An infrared receiver sits inside the head of a toy robot and needs a view up and outward to a hand controller at 38 kHz. Design what closes the hole above it.

The hole is round, 6.6 mm across, and goes straight down through a 1.3 mm ABS shell. The shell's top is not level there: it curves down toward the back, by about 9 degrees at the hole's axis and by about 0.9 mm over the 5 mm behind it. A raised band on the head ends 8.4 mm ahead of the hole's axis. The receiver's board ends 4.8 mm below the outer surface.

Children will pick at it, so nothing should offer a fingernail an edge, and it must not come out. It is seen from above and should match the green of the eyes. One per robot, 200,000 a year.

The piece must pass infrared, look green and survive knocks, so it is moulded in translucent green polycarbonate. The tint's infrared loss has to be measured on a sample.

A rim 11 mm across and 1.2 mm thick covers the hole, with its top edge rounded by 0.7 mm against fingernails. It stays 2.9 mm clear of the band. The rim leans 9 degrees to follow the shell, while the plug under it stands upright to enter the hole. The piece therefore fits one way round only. Its underside is hollowed from front to back to a radius of 100 mm, as the shell curves, which leaves the rim 0.15 mm thicker at its front and back edges. So 5 mm behind the axis the underside falls 5 x tan 9° + 5² / (2 x 100) = 0.79 + 0.13 = 0.92 mm, and the shell about 0.9 mm. A flat underside at 7.3 degrees would fall only 5 x tan 7.3° = 0.64 mm there, and its back edge would stand about 0.3 mm off the shell, where a fingernail can catch under it.

The plug is 6.5 mm across, for 0.1 mm of play, with a chamfered end. It reaches 2.4 mm down, past the shell and short of the board. It is hollow, which leaves about 1.5 mm of plastic in the light's way. Glue under the rim and round the plug holds it.

The part in build123d (millimetres):

```python
"""Receiver window. The origin lies under the middle of the rim, on the hole's axis at the shell's outer surface; z points up and y to the back. Only the rim leans."""

import math
from build123d import *

DRAFT = 0.6
SKYLIGHT_R, SKYLIGHT_PLUG_D, SKYLIGHT_TILT = 5.5, 6.5, 9
SKYLIGHT_BEND_R = 100  # the shell's curve from front to back


def spot(axis, u, v, w):
    """The point w along an axis, with u and v on the other two in their order."""
    return Vector({"x": (w, u, v), "y": (u, w, v), "z": (u, v, w)}[axis])


def rod(axis, at, d, start, end, draft=DRAFT):
    """A round boss or pocket, d across at start, narrowing by the draft."""
    plane, length = Plane(spot(axis, *at, start), z_dir=spot(axis, 0, 0, end - start)), abs(end - start)
    if not draft:
        return Solid.make_cylinder(d / 2, length, plane)
    return Solid.make_cone(d / 2, d / 2 - length * math.tan(math.radians(draft)), length, plane)


def bore(axis, at, d, start, end):
    return rod(axis, at, d, start, end, 0)


with BuildPart() as blister:
    add(bore("z", (0, 0), 2 * SKYLIGHT_R, -0.2, 1.2))
    fillet(blister.edges().sort_by(Axis.Z)[-1], 0.7)
    add(bore("x", (0, -SKYLIGHT_BEND_R), 2 * SKYLIGHT_BEND_R, 6, -6), mode=Mode.SUBTRACT)  # the underside follows the shell
with BuildPart() as window:
    add(blister.part.rotate(Axis.X, -SKYLIGHT_TILT))
    add(bore("z", (0, 0), SKYLIGHT_PLUG_D, 0.6, -2))
    add(rod("z", (0, 0), SKYLIGHT_PLUG_D, -2, -2.4, 35))
    add(bore("z", (0, 0), SKYLIGHT_PLUG_D - 2.8, -0.3, -3), mode=Mode.SUBTRACT)

result = window.part
```
